- Clamps a carbon propeller to its motor from the outside, by four screws.
- The propeller's hub is 38 mm across and 14 mm thick, with a 10 mm centre hole. Four M4 screws with 7 mm heads pass through it on a 24 mm circle.
- The propeller turns at up to 4,500 rpm. It takes 7 N·m from the motor by friction and may pull outward with 135 N.
- Screw heads must not dig into the carbon.
- It is taken off whenever a propeller is changed.
- Eight a year.

Friction has to carry 7 N·m at about 12 mm radius. With a friction value of 0.2 that needs 2,900 N of clamping, or 730 N a screw, and the outward pull adds 34 N. Under a 7 mm head this is about 34 MPa, which aluminium takes easily but which could mark the carbon.

The cap is therefore a flat disc of 3 mm 6061 that spreads the load over the hub. At 42 mm it covers the 38 mm hub with 2 mm to spare all round.

A laser cuts the outline, the four 4.5 mm screw holes and a 10 mm centre hole in one go. The shape is symmetrical, so it adds no imbalance by design. Tumbling rounds the edges for the hands that change propellers.

The model, in CadQuery:

```python
"""Propeller cap."""

import cadquery as cq

PROP_PILOT = 10
PROP_PCD = 24
CAP_D = 42
CAP_T = 3
CLEAR = {3: 3.4, 4: 4.5, 5: 5.5, 6: 6.6, 8: 9}

result = (
    cq.Workplane("XY")
    .circle(CAP_D / 2)
    .circle(PROP_PILOT / 2)
    .extrude(CAP_T)
    .faces(">Z")
    .workplane(origin=(0, 0, CAP_T))
    .polarArray(PROP_PCD / 2, 45, 360, 4)
    .hole(CLEAR[4])
)
```
